- Four of these hang a camera stabiliser of about 250 g, camera included, under a quadcopter. They must keep rotor vibration out of the picture.
- Each joins two parallel aluminium plates, both 2 mm thick at the joint, with facing surfaces 13.5 mm apart.
- Each plate has a 9 mm hole on the damper's axis, in an eye 15 mm across.
- Room between the plates: 18.5 mm diameter, set by a screw head nearby. Outside each plate: 3 mm.
- Static pull 0.6 N each; 7.5 N at worst, when a camera is pushed into its mount.
- It must stay soft from -10 to 40 °C.
- Fitted and replaced by hand, without loose hardware.
- 12,000 a year.

A soft spring that also fastens itself points to one rubber piece with a button at each end. Silicone keeps its softness in the cold, and 12,000 a year pays for a compression mould.

Each end has a groove 9 mm across and 2 mm wide to fit the plate. The 15 mm flange beyond it overlaps the hole by 3 mm all round. Whether that holds 7.5 N is to be tested.

Between the plates it is a hollow barrel, so the wall flexes where a solid plug would squash. It steps from a 13 mm waist to a 17.5 mm belt, inside the 18.5 mm allowed. The wall is 1.8 mm at the belt and about 1.1 mm at the belt's shoulder. The cavity is 13.9 mm wide behind 5.5 mm end bores, so the piece must stretch about two and a half times to strip off its core. Silicone allows that.

The model, in CadQuery:

```python
"""Damper. A hollow barrel with a belt; the groove at each end buttons into an eye."""

import cadquery as cq

PLATE_GAP = 13.5
EYE_D = 15
EYE_HOLE = 9
TOP_T = 2
FLANGE_T, DAMPER_BORE, WAIST_D, STEP_W, BELT_D, BELT_W, DAMPER_R = 2, 5.5, 13, 2, 17.5, 5.5, 0.5
DAMPER_WALL = 1.8

belt, step, gap = BELT_W / 2, BELT_W / 2 + STEP_W, PLATE_GAP / 2
groove, end = gap + TOP_T, gap + TOP_T + FLANGE_T
half = [(BELT_D / 2, belt), (EYE_D / 2, belt), (EYE_D / 2, step), (WAIST_D / 2, step), (WAIST_D / 2, gap),
        (EYE_HOLE / 2, gap), (EYE_HOLE / 2, groove), (EYE_D / 2, groove), (EYE_D / 2, end), (DAMPER_BORE / 2, end), (DAMPER_BORE / 2, gap - DAMPER_WALL / 2)]
mirrored = [(x, -y) for x, y in reversed(half)]
rims = ((BELT_D, belt), (EYE_D, step), (EYE_D, end))

damper = (
    cq.Workplane("XZ")
    .polyline(mirrored + half)
    .threePointArc((BELT_D / 2 - DAMPER_WALL, 0), mirrored[0])
    .close()
    .revolve(360, (0, 0, 0), (0, 1, 0))
    .edges("%CIRCLE")
    .filter(lambda e: (round(2 * e.radius(), 2), round(abs(e.Center().z), 2)) in rims)
    .fillet(DAMPER_R)
)

result = damper
```
